- Function: keep two shielded wire pairs in line with their solder pads on the small circuit board inside an SFP+ plug, during soldering and afterwards.
- Datum, mm: the board's rear edge, centre line and top face.
- Pairs: each 2.6 wide and 1.2 high with rounded sides, lying on the board, centred 2.6 either side of the centre line.
- Foil ends 5.0 from the rear edge; solder joints start at 6.2 and are covered with resin later.
- Case above: 9.6 clear width, 4.4 clear height.
- Load: only handling tugs on the pairs; the cable's pull is taken elsewhere.
- Inside powered equipment, 0 to 70 °C, flame class V-0.
- 200,000 a year, from tools that open in one line.

A comb placed over the pairs from above can hold them against the board, which then forms the fourth side of each groove. Glue under the comb's walls fixes it to the board before soldering, as the case stays 2.5 mm above it and can't hold it down. The grooves are 2.6 mm wide and 1.2 mm deep, the size of a pair, with rounded tops, and their centres lie 5.2 mm apart. They are open below and at both ends, so a plain two-part mould makes them.

PBT with 30% glass in a V-0 grade is stiff enough for walls of 0.7 mm. The comb is 9.2 mm wide, inside the 9.6 mm of the case, and 1.9 mm high. It is 4 mm long, which fits behind the end of the foil and keeps clear of the solder joints.

Between the grooves the middle would be a block 2.6 mm thick, which would sink as it cools. A pocket 1.2 mm wide cores it out from below and leaves walls of about 0.7 mm.

CAD program (CadQuery, mm):

```python
"""Pair former.

x runs towards the solder joints from the comb's rear end, which lies 0.5 mm in from the board's rear edge.
y = 0 is the board's centre line and z = 0 its top face.
"""

import cadquery as cq

DRAFT = 1
CORE_DRAFT = 2
WIRE_D = 0.4
PAIR_W = 2.6
PAIR_H = 1.2
PAIR_Y = 2.4
FORMER_L = 4
FORMER_WALL = 0.7
FOIL_Y = PAIR_Y + WIRE_D / 2
FORMER_W = 2 * (FOIL_Y + FORMER_WALL) + PAIR_W


def pad(x0, x1, width, z0, z1, draft=CORE_DRAFT, corner=0.0, edge=0.0, y=0.0):
    """A drafted pad or pocket, full size at z0 and narrowing to z1, with round corners and a round far edge."""
    outline = cq.Sketch().rect(x1 - x0, width)
    if corner:
        outline = outline.vertices().fillet(corner).reset()
    p = (
        cq.Workplane("XY", origin=((x0 + x1) / 2, y, z0))
        .placeSketch(outline)
        .extrude(z1 - z0, taper=draft)
    )
    if edge:
        p = p.faces(">Z").edges().fillet(edge)
    return p


# A comb that grips both pairs and holds them down on the card, in line with their pads
result = pad(0, FORMER_L, FORMER_W, 0, PAIR_H + FORMER_WALL, DRAFT, corner=0.4, edge=0.3)
for side in (-1, 1):
    result = result.cut(pad(-1, FORMER_L + 1, PAIR_W, 0, PAIR_H, DRAFT, edge=0.4, y=side * FOIL_Y))
result = result.cut(pad(FORMER_WALL, FORMER_L - FORMER_WALL, 1.2, 0, PAIR_H, corner=0.3))
```
